Two bearers, 600 a year, run front to back under a 360 kg transformer core with its coils and pass the weight, 180 kg each, to rubber mounts that keep hum out of the cabinet. From the middle of the bearer, the core rests on a pad 114 mm long and 100 mm wide, core clamps attach with M10 bolts 93 mm to front and rear, whose toothed washers bear on bare steel and earth the bearer, and the mounts sit below at 200 mm to front and rear, each with a steel flange 110 mm across the bearer and 64 mm along it, holding two M8 bolts 88 mm apart across. The flanges' tops are 35 mm above the cabinet floor, which the bearer must never touch, and the whole core is dipped in varnish and baked standing on its bearers before the mounts go on.

The weight arrives in the middle and leaves 200 mm away at each side, so the bearer is a beam. I fold it from 4 mm S235 as a channel with its legs down, laser cut and painted, all but a bare 22 mm circle round each clamp bolt's hole on the underside. The bearer stands on rubber, so the toothed washer there is its only earth.

Half the load acts at the quarter point of the pad: 883 N × 171.5 mm = 151 N·m. The channel's section modulus is about 1.92 cm³, which gives some 80 MPa. A flat 4 mm strip of the same width has 0.35 cm³ and would reach about 436 MPa, beyond the steel's 235 MPa yield.

The web is 130 mm wide. Between the inside bends 114 mm is flat, enough for the 110 mm mount flange. The length of 470 mm ends 3 mm past the flanges.

Overall height is 30 mm, so the legs end 9 mm above the floor and the rubber can give without the steel touching. The web has two 11 mm holes for the clamp bolts and four 9 mm holes for the mounts.

The part in CadQuery (millimetres):

```python
"""Base channel, drawn upside down: x runs along the bearer from its middle, z points down from its top."""

import cadquery as cq

PLATE = 4
CLEAR = {4: 4.5, 6: 6.6, 8: 9, 10: 11, 12: 13.5}  # clearance holes by thread
BOLT_Y = 93
BASE_L, BASE_W, BASE_H = 470, 130, 30
MOUNT_Y = 200
MOUNT_PITCH = 88


def channel(length, web, leg, t=PLATE):
    """Folded plate along x: the web's back on z = 0, the legs toward +z."""
    inside = (
        cq.Workplane("XY", origin=(0, 0, t))
        .box(length, web - 2 * t, leg - t, centered=(True, True, False))
        .edges("|X and <Z")
        .fillet(t)
    )
    return (
        cq.Workplane("XY")
        .box(length, web, leg, centered=(True, True, False))
        .edges("|X and <Z")
        .fillet(2 * t)
        .cut(inside)
    )


result = (
    channel(BASE_L, BASE_W, BASE_H)
    .faces("<Z")
    .workplane(origin=(0, 0, 0))
    .pushPoints([(-BOLT_Y, 0), (BOLT_Y, 0)])
    .hole(CLEAR[10])
    .rarray(2 * MOUNT_Y, MOUNT_PITCH, 2, 2)
    .hole(CLEAR[8])
)
```
